Grip and a little cushioning on smooth indoor floors are this part's job, on a robot car of 3 kg loaded. It must be 65 mm in rolling diameter and 26 mm wide. The rim has a 49.6 mm seat, 23 mm wide between lips that are 1.5 mm thick and 53 mm in diameter, and the tyre is drawn over one lip and glued. Two foam rings, each 10 mm wide and 61.4 mm outside by 48 mm inside, go in first and should be squeezed by about a quarter. A driven wheel brings up to 0.44 N m. At four a car, 8,000 are used each year.

It has to stretch over a 53 mm lip and grip a floor, so I mould it in natural rubber, which can also be stripped off its core.

The beads are 48.6 mm in bore, 2 percent under the seat, so they sit tight while the glue sets. Seat and lips give about 1,000 mm² of glue, and 0.44 N m at 25 mm radius loads it with only 0.02 MPa.

The chamber is 20 mm wide for the two rings and 59.6 mm in diameter. That leaves 5 mm above the seat for foam 6.7 mm thick, a squeeze of a quarter. The foam carries the load, so the crown needs only 2.7 mm of rubber.

The tread is 0.8 mm deep, in 24 pitches of interlocking blocks with narrow slits. Shallow grooves keep much of the rubber on a smooth floor. Shoulders of 3.5 mm radius let the tyre tilt and scrub without a sharp edge catching.

CAD program (CadQuery, mm):

```python
"""Tyre."""

import cadquery as cq

TYRE_D, TYRE_W = 65, 26

RIM_LIP_R = 26.5
RIM_LIP_T = 1.5
RIM_SEAT_R = 24.8
SHOULDER_R, TREAD_DEPTH, TREAD_PITCHES, SIPE_W = 3.5, 0.8, 24, 0.7
TYRE_INNER_R, TYRE_INNER_W, TYRE_INNER_FILLET, BEAD_R = 29.8, 20, 0.8, RIM_SEAT_R - 0.5  # the beads are stretched onto the seat and glued
GROOVE_RUN_OUT = (30, 13.4)
CENTRE_BLOCK = [(-2.55, -3.8), (-2.55, 0.55), (1.45, 0.55), (1.45, 3.8), (-5.3, 3.8), (-6.25, 2.9), (-6.25, -1.5), (-3.4, -3.8)]
CENTRE_SIPE = [(-4.4, -0.9), (-4.4, 2.2), (0, 2.2)]
SHOULDER_FROM, SHOULDER_L, SHOULDER_CORNER, SHOULDER_TURN = 7.15, 7.4, 1.1, 4.5
SHOULDER_SIPE = [(-11.2, -2.15), (-8.7, -2.15), (-8.7, 2.15), (-11.2, 2.15)]
SHOULDER_NOTCH = [(-10.3, 0), (-16, 0)]

TANGENT = cq.Plane(origin=(TYRE_D / 2 + 1, 0, 0), xDir=(0, 0, -1), normal=(1, 0, 0))
BLOCK_H = SHOULDER_R + 1


def turned(half):
    """A round piece, from the (radius, z) corners of its upper half."""
    corners = half + [(r, -z) for r, z in half[::-1]]
    return cq.Workplane("XZ").polyline(corners).close().revolve(360, (0, 0, 0), (0, 1, 0))


def tyre_body():
    side, well, inner, crown = TYRE_W / 2, TYRE_W / 2 - RIM_LIP_T, TYRE_INNER_W / 2, TYRE_D / 2
    half = [(crown, side), (RIM_LIP_R, side), (RIM_LIP_R, well), (BEAD_R, well), (BEAD_R, inner), (TYRE_INNER_R, inner)]
    return (
        turned(half)
        .edges(cq.selectors.RadiusNthSelector(2)).fillet(TYRE_INNER_FILLET)
        .edges(cq.selectors.RadiusNthSelector(-1)).fillet(SHOULDER_R)
    )


def sipe(path):
    """A narrow groove along a path of straight runs."""
    groove = cq.Workplane(TANGENT)
    for (x0, y0), (x1, y1) in zip(path, path[1:]):
        groove = (
            groove.moveTo((x0 + x1) / 2, (y0 + y1) / 2)
            .rect(abs(x1 - x0) + SIPE_W, abs(y1 - y0) + SIPE_W)
            .extrude(-BLOCK_H)
        )
    return groove


def tread_blocks():
    """One centre block and one shoulder block, with x across the tread; each stands twice in a pitch, turned half round."""
    centre = (
        cq.Workplane(TANGENT)
        .polyline(CENTRE_BLOCK).close()
        .extrude(-BLOCK_H)
        .cut(sipe(CENTRE_SIPE))
    )
    shoulder = (
        cq.Workplane(TANGENT)
        .moveTo(-SHOULDER_FROM - SHOULDER_L / 2, 0)
        .rect(SHOULDER_L, SHOULDER_L)
        .extrude(-BLOCK_H)
        .edges("|X").edges("<Z").chamfer(SHOULDER_CORNER)
        .cut(sipe(SHOULDER_SIPE))
        .cut(sipe(SHOULDER_NOTCH))
        .rotate((0, 0, 0), (0, 0, 1), SHOULDER_TURN)
    )
    blocks = [centre, shoulder]
    blocks += [block.rotate((0, 0, 0), (1, 0, 0), 180) for block in blocks]
    return cq.Compound.makeCompound([solid for block in blocks for solid in block.solids().vals()])


def tread_grooves():
    """The net of grooves: a skin round the tread, less the blocks."""
    crown, flat = TYRE_D / 2, TYRE_W / 2 - SHOULDER_R
    half = [(crown - TREAD_DEPTH, flat), GROOVE_RUN_OUT, (crown + 0.5, GROOVE_RUN_OUT[1])]
    pitch = tread_blocks()
    blocks = (
        cq.Workplane("XY")
        .polarArray(0, 0, 360, TREAD_PITCHES)
        .eachpoint(lambda loc: pitch.moved(loc))
    )
    return turned(half).cut(blocks)


result = tyre_body().cut(tread_grooves())
```
